- Hot ceiling of a 254 mm wide, 305 mm deep chamber at up to 1,700 °C.
- Datum: middle of the ceiling's front edge; x right, y to the rear, z up.
- Eight U-shaped heaters hang through it, at x = ±127 and y = 44.5, 116.5, 188.5 and 260.5. Legs are 36 mm apart along y and 12 mm thick; the hot U below is 6 mm thick. They are brittle, must hang free, and are replaced from above.
- A fibre plug, 15 mm along x and 25 mm along y, hangs between each heater's legs from a cap on the backing, down to z = 0. It fills the opening there, and its ends are hollowed to clear the legs by 2 mm.
- The ceiling lies on side walls 40 mm thick with inner faces at x = ±147, and on a 50 mm rear wall from y = 305. It must keep their tops from leaning in.
- Three ceramic hangers at x = 0, y = 52.5, 152.5 and 252.5 hold up its middle: shank 8 mm, head 22 x 6 mm.
- Backing lies at z = 50.
- 60 a year.

The heaters decide this board. Each passes through a slot 52 x 16 mm, which gives a 12 mm leg 2 mm of play all round and lets the hot U, 42 mm over its legs, lift straight out. Webs of 20 mm remain between the slots.

The material is 1800 grade alumina fibre board, 50 mm thick and 374 x 355 mm, routed to shape. A 10 mm rebate round the sides and rear drops over the wall tops. It keeps them upright and steps the joint.

Hot fibre sags between its walls, so the middle hangs from three points. Each hanger has a 9 mm hole and a seat 23 mm wide and 6 mm deep, which brings its head flush with the ceiling and leaves 44 mm of board above it to carry the pull. Rebate, seats and slots are all cut from the hot face.

CAD program (CadQuery, mm):

```python
"""Roof board. The brief's datum lies at (0, 110, 127) here; the axes point the same way."""

import cadquery as cq

CLEAR = {3: 3.4, 4: 4.5, 5: 5.5, 6: 6.6, 8: 9}  # ISO 273 medium
CH_W, CH_H, CH_L, CH_Y = 254, 254, 305, 110
BOARD = 50
SIDE_BOARD = 60
REBATE = 10
NICHE = 20
HOT_X, HOT_Z = CH_W / 2 + SIDE_BOARD, CH_H / 2 + BOARD
HANGERS = [(0, CH_Y + CH_L / 2 + k * 100) for k in (-1, 0, 1)]
HANGER_D = 8
HANGER_HEAD = 22
HANGER_HEAD_H = 6
COLD_D = 12
LEG_PITCH = 36
ELEMENT_YS = [CH_Y + CH_L / 2 + (2 * k - 3) * LEG_PITCH for k in range(4)]
ELEMENTS = [(s * CH_W / 2, y) for s in (-1, 1) for y in ELEMENT_YS]
PASSAGE_D = COLD_D + 4  # the legs hang free in roof, plug and cap


def element_slots():
    return (
        cq.Workplane("XY")
        .pushPoints(ELEMENTS)
        .slot2D(LEG_PITCH + PASSAGE_D, PASSAGE_D, 90)
        .extrude(HOT_Z)
    )


def rebated_board():
    """The roof: the walls stand in its rebate."""
    face = CH_H / 2
    board = cq.Workplane("XY", origin=(0, CH_Y, face + REBATE)).box(
        2 * HOT_X, CH_L + BOARD, BOARD - REBATE, centered=(True, False, False)
    )
    step = cq.Workplane("XY", origin=(0, CH_Y, face)).box(
        CH_W + 2 * NICHE, CH_L, REBATE, centered=(True, False, False)
    )
    return board.union(step)


underside = cq.Workplane("XY", origin=(0, 0, CH_H / 2))

result = (
    rebated_board()
    .cut(element_slots())
    .cut(underside.pushPoints(HANGERS).circle(CLEAR[HANGER_D] / 2).extrude(BOARD))
    .cut(underside.pushPoints(HANGERS).circle((HANGER_HEAD + 1) / 2).extrude(HANGER_HEAD_H))
)
```
